Each side of the vehicle's skirt has an opening for the battery bay. I need the door for it, 20 a year.

The opening is 498 mm wide and 329 high, with 23 mm corners, in an aluminium panel 3 mm thick. The door closes flush with the panel. It swings on a vertical axis 22 mm behind the panel's outer face and 23 mm to the left of the opening's left edge, seen from outside, and has to open past 90°. Two aluminium hinge arms will be joined to its back.

A bought cam lock goes in 205 mm right of the opening's middle and 8.5 mm below it. Its barrel is 19 mm in diameter with two flats 16 mm apart, which lie level and must keep it from turning. The door is opened by hand and sees road spray and the odd knee.

A flush door in a 3 mm panel is simplest as a 3 mm plate, so this is flat 5052, laser-cut, with the hinge arms welded on and everything powder coated together. It weighs about 1.3 kg.

The gap round it comes from the hinge. As the door opens, the inner corner of its left edge, broken by 0.3 mm, swings round the axis. With 3 mm of gap it does so at a radius of 32.4 mm and just passes the panel's outer corner, which lies at 31.8 mm. With 2 mm it would swing at 31.6 mm and catch. That makes the plate 492 × 323 mm, and 20 mm corners keep the gap even all round.

The lock's hole is 19.2 mm with flats 16.2 mm apart, so the plate itself keeps the barrel from turning. The back stays plain for the hinge arms.

The laser leaves the edges sharp, and a hand meets them each time the door is opened, so they are broken by 0.3 mm all round, on both faces, before the door is coated. The lock covers the edges of its own hole, which stay plain.

CAD program (CadQuery, mm):

```python
"""Hatch."""

import cadquery as cq

SKIN = 3
HATCH_X = 27
HATCH_Z = 364.5
HATCH_W = 492
HATCH_H = 323
HATCH_R = 20
EDGE_BREAK = 0.3
LOCK_X = 232
LOCK_Z = 356
LOCK_D = 19
LOCK_FLATS = 16


def make_hatch():
    hatch = (
        cq.Workplane("XY")
        .rect(HATCH_W, HATCH_H)
        .extrude(SKIN)
        .edges("|Z")
        .fillet(HATCH_R)
        .faces("<Z or >Z")
        .edges()
        .chamfer(EDGE_BREAK)  # a hand meets these edges
    )
    # cam lock cut-out 19.2 x 16.2
    lock = (
        cq.Workplane("XY")
        .circle(LOCK_D / 2 + 0.1)
        .extrude(SKIN)
        .intersect(cq.Workplane("XY").rect(2 * LOCK_D, LOCK_FLATS + 0.2).extrude(SKIN))
        .translate((LOCK_X - HATCH_X, LOCK_Z - HATCH_Z, 0))
    )
    return hatch.cut(lock)


result = make_hatch()
```
